Warm nitrogen flushes a cryopump through a 10 mm tube. This part joins the tube to a port on the vessel and has to come off again.

Datum: the part's joint face, with heights upward. The port is CF16: 34 mm outside and 7.5 mm thick, six M4 threads on a 27 mm circle, and a knife edge of 18.3 mm diameter, 0.65 mm below its own face. Between the two goes a copper gasket, 2 mm thick, 21.25 mm outside and 16 mm inside. The M4 x 16 screws come from above; their heads are 7 mm across.

The purge tube is stainless 304, 10 mm outside and 7 mm inside. It rises on the axis from 3.5 mm height and is joined for good, vacuum tight.

The joint holds 1e-8 mbar in service. During purging it sees up to 30 kPa above atmosphere and 80 °C. We need 300 a year.

The port seals by biting into copper, so this side needs the same knife edge, in a metal harder than the gasket. 304 is that, and it welds to the tube. The part is turned from bar, knife edge included; the bolt holes are then drilled in a jig.

The outside is 34 mm and the thickness 7.5 mm. The knife edge has a diameter of 18.3 mm and lies 0.65 mm below the face, so it is protected when the flange is laid down. A 21.4 mm wall around it centres the gasket.

Six 4.4 mm holes pass the M4 screws, which reach through the full 7.5 mm of a port as thick as this flange.

On top, a 10.1 mm socket, 4 mm deep, holds the tube upright for welding. Below it the bore narrows to the tube's own 7 mm and forms a ledge for its end. Between tube and screw heads 5 mm stay free.

CAD program (CadQuery, mm):

```python
"""Purge flange."""

from math import radians, tan
import cadquery as cq

SLIP = 0.1
EDGE = 0.5
CF_D, CF_T, CF_PCD, CF_HOLE, CF_WALL, CF_KNIFE, CF_TIP, CF_FLOOR = 34, 7.5, 27, 4.4, 21.4, 18.3, 0.65, 1.2
PURGE_D = 10
PURGE_WALL, PURGE_SOCKET = 1.5, 4


def revolved(section):
    return (
        cq.Workplane("XZ")
        .polyline([(d / 2, z) for d, z in section])
        .close()
        .revolve(360, (0, 0, 0), (0, 1, 0))
    )


def rim(d, z):
    return lambda e: e.geomType() == "CIRCLE" and abs(2 * e.radius() - d) < 0.01 and abs(e.Center().z - z) < 0.01


def cf_flange(holes):
    """A CF16 flange with its knife edge, its face on z = 0."""
    fall = (CF_WALL - CF_KNIFE) / 2 * tan(radians(20))
    recess = revolved([(0, 0), (CF_WALL, 0), (CF_WALL, CF_TIP + fall), (CF_KNIFE, CF_TIP), (CF_KNIFE - 0.4, CF_FLOOR), (0, CF_FLOOR)])
    return (
        cq.Workplane("XY")
        .circle(CF_D / 2)
        .extrude(CF_T)
        .cut(recess)
        .edges()
        .filter(rim(CF_WALL, CF_TIP + fall))
        .fillet(EDGE)
        .faces(">Z")
        .workplane(origin=(0, 0, CF_T))
        .polarArray(CF_PCD / 2, 0, 360, 6)
        .hole(holes)
    )


result = (
    cf_flange(CF_HOLE)
    .faces(">Z")
    .workplane(origin=(0, 0, CF_T))
    .cboreHole(PURGE_D - 2 * PURGE_WALL, PURGE_D + SLIP, PURGE_SOCKET)
)
```
